Anglers tuck the loose end of their line, 0.15 to 0.3 mm thick, under this clip on the skirt of a reel's spool. From the midpoint between two 1.5 mm holes, 2.8 mm apart across the reel's length, the skirt has a flat recess 0.7 mm deep that runs 4.1 mm rearward to a rounded end, is 8 mm wide and is open to the front 3.8 mm away. The plastic under the recess is 1.4 mm thick, and a rotor cup turns 1.2 mm below its inner face, so little may stick out there. The line is pulled in from the rear by hand; 100,000 clips a year, wet at times.

The clip has to grip thin line without cutting it, so it is moulded in acetal, which is smooth and springy and ignores water.

It is a D, 6 mm long and 6 mm wide, with its rounded nose rearward. That leaves about 1 mm of recess round the nose, where the line is led in. Under the nose a wedge-shaped gap opens from nothing to about 0.7 mm; 0.25 mm line jams roughly 0.9 mm in, and thinner line a little deeper. The body is 1.2 mm thick, so it stands 0.5 mm above the skirt and a finger finds it.

Two 1.4 mm pegs go through the skirt, and two of them keep the clip from turning. Their ends are melted over to heads 2.1 mm across and only 0.4 mm thick, which leaves about 0.65 mm to the rotor cup. No screw would fit in that space.

CAD program (FreeCAD, mm):

```python
"""Line clip.

The origin is on the spool's axis; x runs to the rear and -y out through the skirt.
The midpoint between the holes is at x = -45.1, z = 0, and the recess floor at y = -21.4."""

from math import hypot, radians, tan
import FreeCAD as App
import Part
from FreeCAD import Vector

SKIRT_FRONT = -48.9
LINE_CLIP_X, LINE_CLIP_PEGS, LINE_CLIP_FLOOR, PEG_D, PEG_END = -45.1, (-1.4, 1.4), 21.4, 1.4, 19.85
LINE_WEDGE = [(-44.2, 0), (-42.6, 0.3), (-41.8, 0.8), (-41.8, 0)]  # under the clip
THICKNESS, TAPER = 1.2, 4


def polygon_face(points):
    """Flat face within the closed outline through the points."""
    return Part.Face(Part.makePolygon(points + points[:1]))


def clip_shape():
    """The D of the line clip, in x and z, narrowing away from the floor."""
    front, half = SKIRT_FRONT + 0.9, 3
    nose_x, nose_z, tip = -44.8, half - 0.3, -42
    narrowing = THICKNESS * tan(radians(TAPER))

    # The flanks run on a little way into the round nose
    end_x = nose_x + 0.4
    slope = (half - nose_z) / (nose_x - front)

    def outline(y, inset):
        """Corners of the body at y, with all sides moved in by inset."""
        x1, x2 = front + inset, end_x - inset
        z1, z2 = [half - slope * (x - front) - inset * hypot(1, slope) for x in (x1, x2)]
        return [Vector(x1, y, -z1), Vector(x2, y, -z2), Vector(x2, y, z2), Vector(x1, y, z1)]

    inner = outline(-LINE_CLIP_FLOOR, 0)
    outer = outline(-LINE_CLIP_FLOOR - THICKNESS, narrowing)
    faces = [polygon_face(inner), polygon_face(outer)]
    for i in range(4):
        j = (i + 1) % 4
        faces.append(polygon_face([inner[i], inner[j], outer[j], outer[i]]))
    body = Part.Solid(Part.Shell(faces))

    # Round nose through the tip and both flank ends
    depth = tip - nose_x
    radius = (nose_z**2 + depth**2) / (2 * depth)
    center = tip - radius
    end_radius = radius - narrowing
    nose = polygon_face([
        Vector(center, -LINE_CLIP_FLOOR, 0),
        Vector(center - radius, -LINE_CLIP_FLOOR, 0),
        Vector(center - end_radius, -LINE_CLIP_FLOOR - THICKNESS, 0),
        Vector(center, -LINE_CLIP_FLOOR - THICKNESS, 0),
    ]).revolve(Vector(center, 0, 0), Vector(0, 1, 0), 360)
    return body.fuse(nose).removeSplitter()


def line_wedge():
    """The gap under the clip's nose, in which the line's end jams."""
    points = [Vector(x, -LINE_CLIP_FLOOR - y, -4) for x, y in LINE_WEDGE]
    return polygon_face(points).extrude(Vector(0, 0, 8))


def make_line_clip():
    inward = Vector(0, 1, 0)
    pegs = [
        Part.makeCylinder(PEG_D / 2, LINE_CLIP_FLOOR - PEG_END, Vector(LINE_CLIP_X, -LINE_CLIP_FLOOR, z), inward)
        for z in LINE_CLIP_PEGS
    ]
    # melted over inside the skirt
    heads = [
        Part.makeCylinder(1.5 * PEG_D / 2, 0.4, Vector(LINE_CLIP_X, -PEG_END, z), inward)
        for z in LINE_CLIP_PEGS
    ]
    return clip_shape().cut(line_wedge()).multiFuse(pegs + heads).removeSplitter()


result = make_line_clip()
Part.show(result)
```
